Four sliding jaws clamp a layer of crates under a robot, and each needs an upright wall that carries its guides. From a datum midway between the guides, two flanged ball bushes sit at (−115, −22) and (115, 22) mm; each has a 65 mm body, a 101 mm flange and four M8 screws on an 83 mm circle. The jaw's rods may be 0.15 mm off in spacing. Horizontal decks, 330 mm wide here, meet the wall at 205 mm below and 85 above. A cylinder bracket, 110 mm wide, is fixed to the outer face between 115 and 205 below. Gripping pulls with 1,680 N and twists each bush with up to 336 N m. Every kilogram comes off the payload. We build 1,600 a year.

Weight and true bores settle this one: 20 mm plate of 6061-T6, milled in one setting for the bushes. It measures 330 × 290 mm, to fill the space between the decks.

The first bush is located by a 65 mm H7 bore. The second bore is 66 mm, so that bush has 1 mm of play and is tightened only after the jaw has been run in. That takes up the 0.15 mm of error in the rods, which would jam two tight bores.

If the bore helped nothing, 336 N m would pull each bush screw with 336,000 / (2 × 58.7) = 2.9 kN. Their M8 threads run right through the plate.

Four more M8 threads take the bracket, at ±40 mm and 130 and 185 below the datum. Each deck gets three in the plate's edge, 18 deep. Windows of 110 and twice 70 mm take out 0.9 kg per plate.

The part in CadQuery (millimetres):

```python
"""Guide plate."""

from math import radians, tan
import cadquery as cq

LEAD_IN = 0.8
EDGE_BREAK = 0.4
PITCH = {8: 1.25}
MAST_FOOT = -940
FRAME_WIDTH = 330
FRAME_HEIGHT = 290
GUIDE_PLATE = 20
GUIDE_LEVEL = -735
GUIDES = [(-115, -22), (115, 22 - 44)] if False else [(-115, -22), (115, 22)]
GUIDE_BUSH = (65, 230, 101, 83, 13)  # body, length, flange, screw circle, flange's thickness; bears 553 N m, and a grip puts 265 to 336 on it
BUSH_FLOAT = 1  # a jaw's first bush is piloted; the second has this play, and is tightened with the jaw run in

FRAME_TOP = MAST_FOOT + FRAME_HEIGHT
FRAME_SCREWS = (-135, 0, 135)
LUG_BOLTS = [(x, y) for x in (-40, 40) for y in (-130, -185)]
PLATE_EDGES = (MAST_FOOT - GUIDE_LEVEL, FRAME_TOP - GUIDE_LEVEL)
GUIDE_WINDOWS = [(0, -20, 110), (-108, -128, 70), (108, -128, 70)]


def tapped_hole(d, depth):
    """A blind tapped hole with its drilled end, from its mouth at the origin down along -Y."""
    core = round(d - PITCH[d], 1) / 2
    deep = depth + 3 * PITCH[d]
    point = core / tan(radians(59))
    return (
        cq.Workplane("XY")
        .polyline([(0, -deep - point), (core, -deep), (core, -depth), (d / 2, -depth), (d / 2, 2), (0, 2)])
        .close()
        .revolve(360, (0, 0, 0), (0, 1, 0))
    )


piece = (
    cq.Workplane("XY", origin=(0, sum(PLATE_EDGES) / 2, 0))
    .box(FRAME_WIDTH, FRAME_HEIGHT, GUIDE_PLATE, centered=(True, True, False))
    .edges("|Z")
    .fillet(3)
)
for x, y, d in GUIDE_WINDOWS:
    piece = piece.cut(cq.Workplane("XY", origin=(x, y, 0)).circle(d / 2).extrude(GUIDE_PLATE))

# the edges of the outline and the openings are broken on both sides
piece = piece.faces("|Z").edges().chamfer(EDGE_BREAK)

for (x, y), play in zip(GUIDES, (0, BUSH_FLOAT)):
    bore = GUIDE_BUSH[0] + play
    piece = (
        piece.faces(">Z").workplane(origin=(x, y, GUIDE_PLATE))
        .cskHole(bore, bore + 2 * LEAD_IN, 90)
        .faces(">Z").workplane(origin=(x, y, GUIDE_PLATE))
        .polarArray(GUIDE_BUSH[3] / 2, 45, 360, 4)
        .hole(8)
    )

piece = piece.faces(">Z").workplane(origin=(0, 0, GUIDE_PLATE)).pushPoints(LUG_BOLTS).hole(8)

screw = tapped_hole(8, 18)
for x in FRAME_SCREWS:
    piece = piece.cut(screw.rotate((0, 0, 0), (0, 0, 1), 180).translate((x, PLATE_EDGES[0], GUIDE_PLATE / 2)))
    piece = piece.cut(screw.translate((x, PLATE_EDGES[1], GUIDE_PLATE / 2)))

result = piece
```
